Two of these distribute battery current in an electric drone, one for plus and one for minus: 120 a year.

M5 ring lugs, 10 mm wide, go on top. From the bar's middle the batteries connect at 22 mm to each side, the cruise motor's controller at 40 mm, and the wings at 58 mm to each side. Small control feeds sit at 0 and, on the minus bar only, at 40 mm on the other side; on the plus bar that place stays spare. Each wing draws up to 130 A and the cruise motor 70 A for a minute at most; the packs share this equally. In a loaded hover the total is 110 A.

A plastic stand holds the bar by two 2.9 mm tapping screws, 49 mm to each side, on pads at least 12 mm deep. Nobody can reach under the bar to hold a nut. The bay can be damp.

As nuts can't be held from below, the bar itself must hold the M5 threads, and that sets its thickness. Copper 4.76 mm thick gives nearly one screw diameter of thread. The bar is laser-cut, drilled and tapped in a jig, then tinned, which keeps the contact faces sound in damp air.

It is 126 x 10 mm, so the outermost lugs, at 58 mm, lie fully on it and it stays on the stand's pads. The most current flows between one battery and the cruise terminal: 130 + 70 = 200 A. The full section of 47.6 mm² then carries 4.2 A/mm². Beside an M5 hole it is up to 8.4 A/mm², over a few millimetres and for a minute at most.

Seven threads serve the terminals. Two plain 3.3 mm holes take the stand's screws.

CAD program (build123d, mm):

```python
"""Bus bar."""

from build123d import *

CLEAR = {2: 2.2, 2.2: 2.6, 2.9: 3.3, 3: 3.4, 4: 4.5, 5: 5.5}  # clearance holes
SIDES = (1, -1)  # left, right
SWITCH_X = 22
BUS_BAR = (126, 10, 4.76)
BUS_SCREW_X = 49
TERMINALS = {"left battery": (SWITCH_X, 6, (0, 0)), "right battery": (-SWITCH_X, 6, (0, 0)), "cruise": (40, 8, (35, 35)),
             "left wing": (58, 8, (90, 90)), "right wing": (-58, 8, (-90, -90)), "bus feed": (0, 18, (-30, 0)), "pack feed": (-40, 18, (-35, None))}

with BuildPart() as bar:
    with BuildSketch():
        RectangleRounded(*BUS_BAR[:2], 2)
        with Locations(*[(x, 0) for x, *_ in TERMINALS.values()]):
            Circle(2.5, mode=Mode.SUBTRACT)  # M5
        with Locations(*[(side * BUS_SCREW_X, 0) for side in SIDES]):
            Circle(CLEAR[2.9] / 2, mode=Mode.SUBTRACT)
    extrude(amount=BUS_BAR[2])

result = bar.part
```
